A towing module needs a lid that hands may lean on; 600 a year, at 10 to 40 °C.

Heights are from the floor, positions from the module's middle. The steel walls leave 493 x 587 inside, with corners of 20.5 radius, and end at 294 along the sides. Two pin brackets have flat tops at 342, with collars 70 across at (0, ±232) and M4 threads on an 84 square round each. Ribs at y = ±105 are level at 341 out to x = ±75, then fall at 15 degrees to x = ±235, where they step down to 274.

Four spacers on 426 x 520 have shoulders at 294. Each has a 14 mm spigot, as high as your wall is thick, for a 24 mm washer and an M8 bolt. That bolt's force must not pass through the lid.

An 18 mm sensor sits at (52, -146). A display panel, 166 x 180 with screws on 150 x 164, lies 86 down the +x slope. A 22 mm stop button lies 108 down the other. Carts pass at 390.

A shell of this size at 600 a year doesn't pay for an injection mould. It is vacuum-formed from ABS, 3 mm thick, then routed and painted.

The ridge is flat, 150 wide at 345, so it rests on the brackets. The slopes follow the ribs at 15 degrees and stay 0.9 mm off them until someone leans on the lid. The sides have 3 degrees of draft to leave the tool. They tuck inside the walls with 1 mm of play and end at 282, which is 12 below the walls' edge.

At each bolt a well 32 across brings the lid down to the spacer's shoulder. The spigot passes through a 16 mm hole and carries the washer.

Those holes also allow for heat. The bolts are 336 from the middle, and ABS grows 0.8 mm there over 30 K, within the 1 mm of play. The ridge screws get 5.5 mm holes for the same reason. A 134 x 150 window opens under the display.

CAD program (CadQuery, mm):

```python
"""Roof."""

import math
import cadquery as cq

MODULE_W = 496
MODULE_L = 590
MODULE_R = 22
MOUNT_X, MOUNT_Y = 213, 260  # the four M8 bolts
WALL_T = 1.5
ROOF_PLAY = 1
RIDGE_Z, RIDGE_X, PITCH, ROOF_T, ROOF_EDGE_R, ROOF_RIM_Z, ROOF_DRAFT = 345, 75, 15, 3, 7, 282, 3
WELL_D, WELL_Z, WELL_R = 32, 297, 5
PIN_Y = 232
COLLAR_D = 70
RIDGE_SCREWS = 84
EYE_AT = (52, -146)
PANEL_DOWN = 86
FAR_STOP_DOWN = 108
BEZEL_SCREWS = (150, 164)
ROOF_WINDOW = (134, 150)
WINDOW_R = 6
COLLAR_HOLE, ROOF_HOLES = COLLAR_D + 2, {"ridge": 5.5, "mount": 16, "eye": 18.5, "bezel": 3.5, "stop": 22.5}
SIDES = (1, -1)
CORNERS = [(1, -1), (-1, -1), (1, 1), (-1, 1)]


def tan(degrees):
    return math.tan(math.radians(degrees))


def cos(degrees):
    return math.cos(math.radians(degrees))


def sin(degrees):
    return math.sin(math.radians(degrees))


def grid(dx, dy, at=(0, 0)):
    """The four corners of a hole pattern."""
    return [(at[0] + sx * dx / 2, at[1] + sy * dy / 2) for sx, sy in CORNERS]


def slope(side, down):
    """A place on the roof, so far down one slope, in the module's coordinates."""
    return cq.Plane(
        origin=(side * (RIDGE_X + down * cos(PITCH)), 0, RIDGE_Z - down * sin(PITCH)),
        xDir=(cos(PITCH), 0, -side * sin(PITCH)),
        normal=(side * sin(PITCH), 0, cos(PITCH)),
    )


def roof_z(x):
    return RIDGE_Z - max(abs(x) - RIDGE_X, 0) * tan(PITCH)


MOUNTS = grid(2 * MOUNT_X, 2 * MOUNT_Y)


def is_rim(edge):
    """The outer edges of the roof's top, without the lines along the ridge."""
    c = edge.Center()
    return c.z > ROOF_RIM_Z + 10 and (abs(c.x) > 2 * RIDGE_X or abs(c.y) > MOUNT_Y)


def is_mouth(edge):
    """The edges where the wells meet the slopes."""
    c = edge.Center()
    return (
        c.z > WELL_Z + 3
        and math.dist((abs(c.x), abs(c.y)), (MOUNT_X, MOUNT_Y)) < WELL_D / 2
    )


def roof_body(inset):
    """The roof as a solid, so far under its skin, from 20 below its rim."""
    foot, gap = ROOF_RIM_Z - 20, WALL_T + ROOF_PLAY
    grow = 20 * tan(ROOF_DRAFT) - gap - inset
    base = (
        cq.Sketch()
        .rect(MODULE_W + 2 * grow, MODULE_L + 2 * grow)
        .vertices()
        .fillet(MODULE_R + grow)
    )
    eave = MODULE_W / 2 + 10
    eave_z = roof_z(eave) - inset / cos(PITCH)
    ridge_x = RIDGE_X - inset * tan(PITCH / 2)
    gable = (
        cq.Workplane("XZ", origin=(0, MODULE_L, 0))
        .polyline([
            (eave, 0),
            (eave, eave_z),
            (ridge_x, RIDGE_Z - inset),
            (-ridge_x, RIDGE_Z - inset),
            (-eave, eave_z),
            (-eave, 0),
        ])
        .close()
        .extrude(2 * MODULE_L)
        .faces(">Z")
        .edges("|Y")
        .fillet(20 - inset)
    )
    body = (
        cq.Workplane("XY", origin=(0, 0, foot))
        .placeSketch(base)
        .extrude(RIDGE_Z - foot + 5, taper=ROOF_DRAFT)
        .intersect(gable)
    )
    body = body.edges().filter(is_rim).fillet(ROOF_EDGE_R - inset)

    floor_r = WELL_D / 2 + inset / cos(5) - inset * tan(5)
    top_r = WELL_D / 2 + inset / cos(5) + 30 * tan(5)
    well = (
        cq.Workplane("XZ")
        .polyline([
            (0, WELL_Z - inset),
            (floor_r, WELL_Z - inset),
            (top_r, WELL_Z + 30),
            (0, WELL_Z + 30),
        ])
        .close()
        .revolve(360, (0, 0, 0), (0, 1, 0))
        .edges("<Z")
        .fillet(1 + inset)
    )
    for x, y in MOUNTS:
        body = body.cut(well.translate((x, y, 0)))
    return body.edges().filter(is_mouth).fillet(WELL_R - inset)


PANEL = slope(1, PANEL_DOWN)
RIDGE_HOLES = [p for s in SIDES for p in grid(RIDGE_SCREWS, RIDGE_SCREWS, (0, s * PIN_Y))]
WINDOW_X = PANEL.origin.x
HOLE_DEPTH = RIDGE_Z - ROOF_RIM_Z - 5

below_rim = (
    cq.Workplane("XY", origin=(0, 0, ROOF_RIM_Z))
    .rect(2 * MODULE_W, 2 * MODULE_L)
    .extrude(-50)
)
holes = (
    cq.Workplane("XY", origin=(0, 0, RIDGE_Z))
    .pushPoints([(0, PIN_Y), (0, -PIN_Y)])
    .circle(COLLAR_HOLE / 2)
    .pushPoints(RIDGE_HOLES)
    .circle(ROOF_HOLES["ridge"] / 2)
    .pushPoints(MOUNTS)
    .circle(ROOF_HOLES["mount"] / 2)
    .pushPoints([EYE_AT])
    .circle(ROOF_HOLES["eye"] / 2)
    .extrude(-HOLE_DEPTH)
)
window = (  # under the display panel
    cq.Workplane("XY", origin=(WINDOW_X, 0, RIDGE_Z))
    .rect(*ROOF_WINDOW)
    .extrude(-HOLE_DEPTH)
    .edges("|Z")
    .fillet(WINDOW_R)
)
bezel_holes = (
    cq.Workplane(PANEL)
    .pushPoints(grid(*BEZEL_SCREWS))
    .circle(ROOF_HOLES["bezel"] / 2)
    .extrude(-(ROOF_T + 0.2))
)
stop_hole = (
    cq.Workplane(slope(-1, FAR_STOP_DOWN))
    .circle(ROOF_HOLES["stop"] / 2)
    .extrude(-(ROOF_T + 0.2))
)

result = (
    roof_body(0)
    .cut(roof_body(ROOF_T))
    .cut(below_rim)
    .cut(holes)
    .cut(window)
    .cut(bezel_holes)
    .cut(stop_hole)
)
```
